Halfway up each pole of an outdoor 40.5 kV breaker, one plate joins two porcelains and leads 1250 A out to the rear. All sizes are from the pole's axis.

- Below: porcelain end 130/186 mm, flange 260 across, eight M10 bolts on 240.
- Above: porcelain end 150/200, flange 285 across, eight M10 bolts on 262. Bolts enter the plate by 11 to 13 mm.
- On top, two copper link feet, 30 x 32, are bolted at x = ±40, 16 mm in front, with M8.
- A 41 mm spring collar moves up and down through the middle.
- Customer's pad: 100 wide, four 14 mm holes on a 50 mm square, 175 and 225 mm behind, 25 from the end.

Faults bring 25 kA for 4 s. A conductor's pull bends the lower joint with 235 N m, and the contacts lift it with 2500 N. Rain must stay out. 1800 a year.

Current, sealing and two bolt circles meet in this plate. I mill it 18 mm thick from 6061-T6 plate and leave it bare. Where copper meets it, it is brushed and greased at assembly, since aluminium's oxide would spoil the joints. It weighs about 3.4 kg; the same plate in copper would weigh 11.

The pad has 1800 mm2, and 1296 between its holes, or 0.96 A/mm2. A fault warms that section by about 19.3² x 4 x 4e-5/0.00242 = 25 K.

The worst bolt sees 4 x 235/(8 x 0.24) + 2500/8 = 800 N, so M10 threads cut in the plate suffice. The two circles are turned 22.5 degrees apart. In line, their holes would leave 1 mm of metal.

A groove in each face, 165 mm inside, holds a 4 mm O-ring against the porcelain's end. The 44 mm bore leaves 1.5 mm round the collar. Outer edges are chamfered by 1 mm against corona, and the link bolts have shallow 19 mm seats underneath.

The part in OpenSCAD (millimetres):

```openscad
// Lower terminal.

$fn = 96;
FINE = 360; // facets of the large radii
eps = 0.01;

CLEAR_M8 = 9; // clearance hole
EDGE = 0.5; // chamfer of a machined edge
SUPPORT_PCD = 240;
HOUSING_RIM = 285;
HOUSING_PCD = 262;
FLANGE_BOLTS = 8;
BOLT_STEP = 360 / FLANGE_BOLTS;
SEAL_BORE = 165;
SEAL_GROOVE_W = 5.2;
SEAL_GROOVE_H = 3.2;
TERMINAL_T = 18;
TERMINAL_REACH = 250;
PAD_W = 100;
PAD_HOLE = 14;
PAD_SQUARE = 50;
PAD_END = 25;
PAD_HOLES = [for (i = [-1, 1], j = [0, 1])
    [i * PAD_SQUARE / 2, TERMINAL_REACH - PAD_END - j * PAD_SQUARE]];
PAD_CORNER = 5;
PAD_FILLET = 25; // between the pad and the disc
TERMINAL_BORE = 44;
TERMINAL_EDGE = 1;
STEM_SINK_D = 19;
FLEX_X = 40;
FLEX_LEG = 32;
FLEX_SINK = 1;
FLEX_BOLTS = [for (i = [-1, 1]) [i * FLEX_X, -FLEX_LEG / 2]];

// Centre of the fillet, tangent to the disc and to the side of the pad
FILLET_X = PAD_W / 2 + PAD_FILLET;
FILLET_Y = sqrt(pow(HOUSING_RIM / 2 + PAD_FILLET, 2) - pow(FILLET_X, 2));

// A convex outline as a plate, chamfered on both faces
module chamfered_plate(edge) {
    hull() {
        linear_extrude(TERMINAL_T) offset(delta = -edge) children();
        translate([0, 0, edge]) linear_extrude(TERMINAL_T - 2 * edge) children();
    }
}

// Cutter through the plate that also chamfers both rims
module chamfered_hole(r, edge) {
    rotate_extrude()
        polygon([
            [0, -eps],
            [r + edge + eps, -eps],
            [r, edge],
            [r, TERMINAL_T - edge],
            [r + edge + eps, TERMINAL_T + eps],
            [0, TERMINAL_T + eps]
        ]);
}

module through_hole(d) {
    translate([0, 0, -eps]) cylinder(d = d, h = TERMINAL_T + 2 * eps);
}

module bolt_circle(pcd, start = 0) {
    for (i = [0 : FLANGE_BOLTS - 1])
        rotate(start + i * BOLT_STEP) translate([pcd / 2, 0, 0]) children();
}

module seal_groove() {
    linear_extrude(SEAL_GROOVE_H + eps)
        difference() {
            circle(r = SEAL_BORE / 2 + SEAL_GROOVE_W, $fn = FINE);
            circle(r = SEAL_BORE / 2, $fn = FINE);
        }
}

// A disc with its pad to the rear; its edges are broken against corona.
module terminal_plate() {
    difference() {
        union() {
            chamfered_plate(TERMINAL_EDGE) circle(d = HOUSING_RIM, $fn = FINE);
            chamfered_plate(TERMINAL_EDGE)
                offset(r = PAD_CORNER) offset(delta = -PAD_CORNER)
                    translate([-PAD_W / 2, 0]) square([PAD_W, TERMINAL_REACH]);
            // web that carries the fillets
            difference() {
                linear_extrude(TERMINAL_T)
                    polygon([[0, 0], [FILLET_X, FILLET_Y], [-FILLET_X, FILLET_Y]]);
                for (i = [-1, 1])
                    translate([i * FILLET_X, FILLET_Y, 0])
                        chamfered_hole(PAD_FILLET, TERMINAL_EDGE);
            }
        }
        for (p = PAD_HOLES)
            translate(p) chamfered_hole(PAD_HOLE / 2, EDGE);
    }
}

difference() {
    terminal_plate();
    translate([0, 0, -eps]) seal_groove();
    translate([0, 0, TERMINAL_T - SEAL_GROOVE_H]) seal_groove();
    through_hole(TERMINAL_BORE);
    bolt_circle(HOUSING_PCD) through_hole(10); // M10
    bolt_circle(SUPPORT_PCD, BOLT_STEP / 2) through_hole(10); // M10
    for (p = FLEX_BOLTS)
        translate(p) {
            through_hole(CLEAR_M8);
            translate([0, 0, -eps]) cylinder(d = STEM_SINK_D, h = FLEX_SINK + eps);
        }
}
```
